A robot's forearm drive has a crank that must land softly on the turret if it overruns. The same bumper also sits on the wrist, where it catches the wrist if a levelling rod is taken off.

- Crank seat: a pad 28 × 62 mm over its rounded edges, with an M6 thread, 10 mm deep, in its middle.
- Wrist seat: a pad 29 × 26 mm over its rounded edges, also with an M6 thread near its middle.
- At the end of the working range the crank's pad is 20 mm from the turret, and the bumper must not touch yet.
- Steady push once landed: the drive's 1,200 N m at 252 mm, so 4.8 kN.
- Blow on landing: at the drive's top speed, 123° a second, the loaded arm brings about 100 J as well.
- No metal may stand where it can strike the turret first.
- Dusty indoor air, some grease.
- 600 a year.

Both pads have to take the same piece. The wrist's 29 mm side sets the length, 28 mm, and a width of 22 mm stays inside the narrow sides of both. At 16 mm high it stays about 4 mm clear of the turret within the working range.

I mill it from polyurethane plate. A plain block at 600 a year doesn't earn a mould, and polyurethane stands grease and knocks. With the screw's hole taken out, about 520 mm² carry 4.8 kN, or 9 MPa.

That is the steady push alone. The block can give 6 mm, and to stop 100 J in that against the drive takes 21 kN on average, or 41 MPa. At top speed the block would be squashed and steel would strike, so a soft landing depends on the controller. I've asked its designer for a monitored limit of 30° a second over the last 15° of the range, which cuts the drive and drops its brake if it is passed. At that limit the arm brings 6 J. Even with the drive still pushing, the average is then 5.8 kN, or 11 MPa, which plate of 95 Shore A can take.

An arm that runs into those 15° at top speed is 0.12 s from their end. With the drive cut, the block can take 35 J at the same 11 MPa, so the brake has to take the other 65 J. I've asked for it to grip within 0.08 s, which leaves it 5°, and with at least 750 N m at the crank.

One M6 screw holds it. Its head sits in an Ø11 counterbore, 12 mm deep, on a 4 mm floor. The head is 6 mm high, so the block can be squeezed by 6 mm before steel comes level with the face. An M6 × 12 screw then has 8 mm in the thread. The upright corners are rounded to 2 mm.

The part in FreeCAD (millimetres):

```python
"""Short buffer."""

import FreeCAD as App
import Part
from FreeCAD import Vector

CLEAR = {3: 3.4, 4: 4.5, 5: 5.5, 6: 6.6, 8: 9, 10: 11, 12: 13.5}
COUNTERBORE = {5: 10, 6: 11, 8: 14, 10: 17.5}

SHORT_BUFFER, BUFFER_FLOOR = (28, 22, 16), 4

BLOCK_CORNER = 2


def block(size):
    length, width, height = size
    box = Part.makeBox(length, width, height, Vector(-length / 2, -width / 2, 0))
    corners = [e for e in box.Edges if abs(e.BoundBox.ZLength - height) < 0.01]
    return box.makeFillet(BLOCK_CORNER, corners)


def make_short_buffer():
    height = SHORT_BUFFER[2]
    hole = Part.makeCylinder(CLEAR[6] / 2, height + 2, Vector(0, 0, -1))
    counterbore = Part.makeCylinder(COUNTERBORE[6] / 2, height - BUFFER_FLOOR + 1, Vector(0, 0, BUFFER_FLOOR))
    return block(SHORT_BUFFER).cut(hole.fuse(counterbore)).removeSplitter()


result = make_short_buffer()
Part.show(result)
```
